We need 30,000 gear wheels a year, one for each 12 V linear actuator, to be turned at 40:11 by a motor pinion of module 1 with 11 teeth, 20° pressure angle and +0.2 profile shift, 25.5 mm away. The wheel drives a 7.96 mm shaft with a flat 3 mm from its axis; counted rearward from the shaft's front shoulder, a 12 mm bush flange lies at -0.2 mm, the motor pinion reaches from 0.3 to 6.8, the shaft's own teeth begin at 6.4 and another wheel passes at 7.3, while a parallel shaft 26 mm away has a 9.6 mm neck and a 15 mm bush flange, also at -0.2. It runs greased at 1,100 rpm either way for 16 million turns, at -25 to 70 °C, and a motor stall puts 1.6 x 40/11 = 5.8 N m on it.

Teeth, hub and flatted bore all run straight along the axis, so one press stroke forms them. At 30,000 a year that pays for the die, and it saves hobbing the teeth and broaching the flat. The sintered steel is then hardened.

- **Teeth:** 40 with a shift of -0.2 suit the pinion at 25.5 mm. The 41.6 mm outside diameter clears the neighbouring neck by 26 - 4.8 - 20.8 = 0.4 mm.
- **Width:** 5.5 mm of teeth lie 0.5 mm inside the pinion's at each end.
- **Hub:** 14 mm across and 0.8 mm high, it holds the teeth off the neighbouring bush flange. Without it they would rub there when the shaft floats forward.
- **Bore:** 8.06 mm, with its flat at 3.04 mm, slides on by hand. The wheel is 6.3 mm long and sits between the bush flange and the shaft's teeth, so it needs no clip.

At stall the loaded half of the flat takes 5,800 / 1.7 = 3,400 N on 2.6 x 6.3 mm, about 210 MPa on average and twice that at the flat's edge, which hardened steel bears.

CAD program (build123d, mm):

```python
"""First wheel."""

import math
from functools import cache
from build123d import *

FIRST_WHEEL = (1, 40, -0.2)
BACKLASH = 0.06
FIRST_HUB = 0.8
FIRST_W = 5.5
FIRST_HUB_D = 14
SHAFT_D = 8
SHAFT_FLAT = 3
LOW = (Align.CENTER, Align.CENTER, Align.MIN)


def tan(degrees):
    return math.tan(math.radians(degrees))


def tip_d(gear):
    module, teeth, shift = gear
    return module * (teeth + 2 + 2 * shift)


@cache
def toothed(gear):
    """An involute outline of 20 degrees, with a tooth on +x."""
    module, teeth, shift = gear
    pitch, tip = module * teeth / 2, tip_d(gear) / 2
    base, root = pitch * math.cos(math.radians(20)), tip - 2.25 * module
    involute = lambda r: math.tan(math.acos(base / r)) - math.acos(base / r)
    half = (module * (math.pi / 2 + 2 * shift * tan(20)) - BACKLASH) / (2 * pitch) + involute(pitch)
    at = lambda r, angle: (r * math.cos(angle), r * math.sin(angle))
    start = max(root, base)
    radii = [start + (tip - start) * (k / 4) ** 1.5 for k in range(5)]
    with BuildSketch() as outline:
        with BuildLine():
            for k in range(teeth):
                middle, foot = 2 * math.pi * k / teeth, half - involute(start)
                for side in (-1, 1):
                    Spline([at(r, middle + side * (half - involute(r))) for r in radii])
                    if root < base:
                        Line(at(root, middle + side * foot), at(base, middle + side * foot))
                ThreePointArc(*[at(tip, middle + side * (half - involute(tip))) for side in (-1, 0, 1)])
                ThreePointArc(at(root, middle + foot), at(root, middle + math.pi / teeth), at(root, middle + 2 * math.pi / teeth - foot))
        make_face()
    return outline.sketch


def first_wheel_bore():
    with BuildSketch() as section:
        Circle(SHAFT_D / 2 + 0.03)
        with Locations((SHAFT_FLAT + 0.04, 0)):
            Rectangle(SHAFT_D, SHAFT_D, align=(Align.MIN, Align.CENTER), mode=Mode.SUBTRACT)
    return section.sketch


with BuildPart() as wheel:
    Cylinder(FIRST_HUB_D / 2, FIRST_HUB, align=LOW)
    with BuildSketch(Plane.XY.offset(FIRST_HUB)):
        add(toothed(FIRST_WHEEL))
    extrude(amount=FIRST_W)
    extrude(first_wheel_bore(), FIRST_HUB + FIRST_W, mode=Mode.SUBTRACT)

result = wheel.part
```
